A servo's output shaft needs its upper bearing, 200,000 of them a year. Take z = 0 at the face of the steel collar below the journal, with the gear resting on its lower support.

The journal is 5.96 mm across and runs from z 0 to 2.9 mm, with its top 0.3 mm chamfered. The bearing goes from below into a straight seat of 9.12 mm in a glass-filled nylon cover, held to 0.045 mm either way, and stops at a ledge at z 2.85 mm. The collar must have 0.15 mm of float before it touches the bearing.

At stall the journal presses sideways with 112 N. It swings through 120° at about 100 rpm, in dust, and nobody will ever oil it again. The bearing must not turn or creep in the plastic.

No oiling in service and a slow, swinging load point to sintered bronze soaked in oil. Pressing and sizing also gives the outer shape and the bore without cutting.

The ledge and the float leave 2.7 mm of length. With the chamfers off, 2.15 mm of it carries the journal: 112 / (6 × 2.15) = 8.7 MPa, moderate for this material.

The bore is 6.0 mm. Its 0.04 mm over the journal allows for the seat squeezing the bush a little. A 0.3 mm countersink at the lower end guides the journal in when the cover comes down.

Outside it measures 9.2 mm, so it presses into the seat by 0.08 mm. A plain press in nylon relaxes with time, so sixteen flutes 0.1 mm deep run along the outside. Their floors lie on 9.0 mm, inside the seat; the nylon settles into them and keys the bush against turning.

The part in CadQuery (millimetres):

```python
"""Output bush. Here z = 0 is its lower end, 0.15 mm above the collar's face."""

import cadquery as cq

LEAD_IN = 0.3
BUSH_BORE = 6.0
BUSH_D = 9.2
BUSH_L = 2.7
BUSH_FLUTES, FLUTE_R, FLUTE_DEPTH = 16, 0.5, 0.1


def bush_outline():
    """The cover's nylon settles into the flutes and keys the bush"""
    return (
        cq.Sketch()
        .circle(BUSH_D / 2)
        .parray(BUSH_D / 2 + FLUTE_R - FLUTE_DEPTH, 0, 360, BUSH_FLUTES)
        .circle(FLUTE_R, mode="s")
        .reset()
    )


bush = (
    cq.Workplane("XY")
    .placeSketch(bush_outline())
    .extrude(BUSH_L)
    .faces(">Z")
    .workplane(origin=(0, 0, BUSH_L))
    .hole(BUSH_BORE)
    .faces("<Z")
    .edges(cq.selectors.RadiusNthSelector(1))  # flutes, bore, outside
    .chamfer(LEAD_IN)
)

result = bush
```
